After its contact chamber has been potted in epoxy, a contactor is evacuated and filled once with about 20 cm³ of nitrogen at 0.15 MPa, through a passage that must then be shut for good; 200,000 units a year are filled. The passage stands upright on a shoulder round a 1.2 mm hole, in a socket 6 mm deep that widens from 2.1 to 2.2 mm, and the epoxy's surface lies 19 mm above that shoulder. Later a hollow plastic cone goes over its end, 5.6 mm wide inside at 19.5 mm above the shoulder and 4 mm wide at its top, at 30.5 mm.

A valve or plug would add a seal that can leak over the years. A soft copper tube can simply be pinched until its walls weld together, so the closure is solid metal.

The tube is 2 mm outside with 0.4 mm walls. It fits the socket, and its 1.2 mm bore matches the hole below, which is ample for 20 cm³ of gas. Its end rests on the shoulder.

It is sawn 45 mm long. Of this, 6 mm stand in the socket and the next 13 mm are gripped by the epoxy, which leaves 26 mm free. The filling head holds the upper 12 mm, and 8 mm below it, 25 mm above the shoulder, rounded jaws pinch the tube until it parts. The upper 20 mm are scrap. Of the 6 mm that remain above the epoxy, 2 mm stay round, 1 mm is the transition and 3 mm are pressed flat.

The flat end thins from two walls, 0.8 mm, to an edge, drawn 0.04 mm thick, and spreads to 3.3 mm. At that height the cone is about 4.8 mm wide inside, so some 0.7 mm stays free on each side, and 5.5 mm above the tip. A straight piece of stock tube needs no other shaping.

It is the edge that shuts the tube for good. A flat end 0.8 mm thick right to the tip would leak, as its two 0.4 mm walls only touch, and copper welds cold only when it is squeezed to well under half its thickness, here well under 0.4 mm. The tube is of annealed oxygen-free copper, which bears such squeezing, and its bore is kept clean, since oil or oxide would keep the walls from welding. The model below shows the tube as it stays in the contactor, 25 mm long.

The part in CadQuery (millimetres):

```python
"""Fill tube. Pinched shut after the nitrogen is in."""

import cadquery as cq

TUBE_D = 2
TUBE_WALL = 0.4
TUBE_L = 25  # sawn 45 long, and pinched off here
PINCH_W, PINCH_L, PINCH_RAMP = 3.3, 3, 1
PINCH_EDGE = 0.04  # the thickness where the jaws part the tube, its walls welded


def ring(outside, bore, height):
    return cq.Workplane("XY").circle(outside / 2).circle(bore / 2).extrude(height)


flat = TUBE_L - PINCH_L
ramp = (
    cq.Workplane("XY")
    .workplane(offset=flat - PINCH_RAMP)
    .circle(TUBE_D / 2)
    .workplane(offset=PINCH_RAMP)
    .ellipse(PINCH_W / 2, TUBE_WALL)
    .loft()
)
pinch = (
    cq.Workplane("XY")
    .workplane(offset=flat)
    .ellipse(PINCH_W / 2, TUBE_WALL)
    .workplane(offset=PINCH_L)
    .ellipse(PINCH_W / 2, PINCH_EDGE / 2)
    .loft()
)
tube = ring(TUBE_D, TUBE_D - 2 * TUBE_WALL, flat - PINCH_RAMP).union(ramp).union(pinch)

result = tube
```
